Please design the holder for an ion detector's multiplier, a glass horn of 10 g. It lies crosswise in a vacuum chamber, with its axis 32 mm above the earthed metal floor.

The horn's mouth is 18 mm across. It tapers over 8 mm to a straight barrel, 9.9 mm across and 18 mm long. Wires join the barrel in its last 3 mm, so that end must stay free. The mouth is at up to 3 kV and the far end near earth.

Seen along the horn, an earthed screen stands 18.5 mm to one side of its axis and the chamber's wall 33 mm to the other. The lid is 42 mm above the axis. Holder and horn are lowered in together, and tools reach them only from above. The glass must sit without play and without hard point loads. Nothing may trap air. We build 500 instruments a year, with one detector each.

The holder must insulate 3 kV and give off little gas in vacuum, so it is PEEK, milled from plate as a block of 36 × 10 × 43 mm.

A 10 mm bore, 32 mm above the foot, takes the 9.9 mm barrel. The block covers only 10 mm of the barrel's 18 mm, which leaves room for the wires. An M3 hole runs from the top into the bore for a spring plunger with a plastic nose. The plunger takes up the 0.1 mm of play without a hard screw on the glass.

Two 4.5 mm holes run down through the whole height, because the floor screws can only be driven from above. They lie 12 mm to each side of the horn's axis. That leaves 4.75 mm of PEEK between the horn's bore and the earthed screws. A 2 mm side hole vents each of them.

The 36 mm width keeps the block 0.5 mm clear of the screen.

The part in build123d (millimetres):

```python
"""Horn bracket."""

from build123d import *

FWD = (1, 0, 0)
RIGHT = (0, 1, 0)
UP = (0, 0, 1)
ABOVE, BELOW = (Align.CENTER, Align.CENTER, Align.MIN), (Align.CENTER, Align.CENTER, Align.MAX)
CUT = Mode.SUBTRACT
AXIS_Y, AXIS_Z = 60, 303  # the ion axis


def at(point, way=UP, x_dir=None):
    """A place whose z axis looks along way."""
    return Plane(point, x_dir=x_dir or (RIGHT if way[0] else FWD), z_dir=way).location


def ax(x, y=0, z=0):
    """A point, with y and z counted from the ion axis."""
    return (x, AXIS_Y + y, AXIS_Z + z)


POCKET_W = 80
FLOOR = -32
DETECTOR_X = -162
HORN_Y = 22
HORN_D = 10
BRACKET_TOP = 11
BRACKET = at(ax(DETECTOR_X, HORN_Y, FLOOR))
BRACKET_SCREWS = [at(ax(DETECTOR_X + x, HORN_Y, BRACKET_TOP)) for x in (-12, 12)]


def within(place, spots):
    """Spots of the product, as the piece at place sees them."""
    return Locations(*[place.inverse() * spot for spot in spots])


def holes(place, spots, d, depth=6):
    with within(place, spots):
        Cylinder(d / 2, depth, align=BELOW, mode=CUT)


def counterbores(place, spots, d, height):
    with within(place, spots):
        Cylinder(d / 2, height, align=ABOVE, mode=CUT)


with BuildPart() as p:
    Box(36, 10, BRACKET_TOP - FLOOR, align=ABOVE)
    counterbores(BRACKET, [at(ax(DETECTOR_X), RIGHT)], HORN_D, POCKET_W)
    counterbores(BRACKET, [at(ax(DETECTOR_X, HORN_Y))], 3, BRACKET_TOP)
    holes(BRACKET, BRACKET_SCREWS, 4.5, 50)
    counterbores(BRACKET, [screw * at((0, 0, -20), RIGHT) for screw in BRACKET_SCREWS], 2, 5)  # vents

result = p.part
```
